Each wheel of a six-wheeled skid-steered robot is carried out from its drive sprocket on a stub axle. This part turns the wheel with the axle.

Measured outward from the outer face of the sprocket, or of the spacer that replaces it on the front axles:
- The 25 mm axle ends at 95 mm, with an M10 thread in its end for a screw and a 33 mm washer.
- An 8 mm wide key stands 3 mm proud of the axle and reaches 50 mm out; its last 4 mm are rounded.
- An 8 mm steel flange that holds the wheel's bolts must sit with its inner face at 71.5 mm. Its bore is 40 mm.
- The wheel's disc lies on the flange and centres on this part through a 40.2 mm hole.

Up to 130 N m may reach one wheel. Mud, water and shock are normal, and the wheel must come off without disturbing the sprocket. The yearly need is 150.

A sleeve turned from S355 bar does the whole job and welds readily to the flange. It is 95.5 mm long, so it stands 0.5 mm past the axle's end; the washer then clamps the sleeve against the sprocket or spacer, and not just the axle.

The body is 42 mm in diameter. At 71.5 mm it steps down to 39.8 mm, which leaves a 1.1 mm shoulder that sets the flange square for welding. The same spigot runs on to centre the wheel's disc.

The keyway is broached right through, as a broach needs an open end. At 130 N m the key pushes with 130 / 0.0125 = 10.4 kN. Its straight 46 mm, 3 mm high, carry that at 75 MPa, which suits S355. The bore is reamed to slide on the axle, and its ends are chamfered 0.5 mm. Zinc plating follows after the flange is welded on.

The part in FreeCAD (millimetres):

```python
"""Wheel hub. z counts outward from the robot's middle plane; the outer face of the sprocket or spacer lies at z = 194.5."""

import FreeCAD as App
import Part
from FreeCAD import Vector

AXLE_D = 25
SPROCKET_A, SPROCKET_L = 148.5, 23  # where the inner of the axle's two sprockets starts, and the length of each
SPROCKET_B = SPROCKET_A + SPROCKET_L
HUB_FROM = SPROCKET_B + SPROCKET_L
HUB_SHOULDER = 266
HUB_TO = 290


def turned(profile):
    """Revolves corners (radius, z) about Z."""
    points = [Vector(x, 0, z) for x, z in profile]
    face = Part.Face(Part.makePolygon(points + points[:1]))
    return face.revolve(Vector(0, 0, 0), Vector(0, 0, 1), 360)


def keyway(bore):
    """DIN 6885: width, and depth from the axis."""
    return {25: (8, 15.8), 20: (6, 12.8)}[bore]


def cut_keyway(shape, bore, top):
    width, depth = keyway(bore)
    return shape.cut(Part.makeBox(depth, width, top, Vector(0, -width / 2, 0)))


r = AXLE_D / 2
p = turned([(r + 0.5, HUB_FROM), (20, HUB_FROM), (21, HUB_FROM + 1), (21, HUB_SHOULDER), (19.9, HUB_SHOULDER), (19.9, HUB_TO - 1),
            (18.9, HUB_TO), (r + 0.5, HUB_TO), (r, HUB_TO - 0.5), (r, HUB_FROM + 0.5)])
p = cut_keyway(p, AXLE_D, HUB_TO)

result = p
Part.show(result)
```
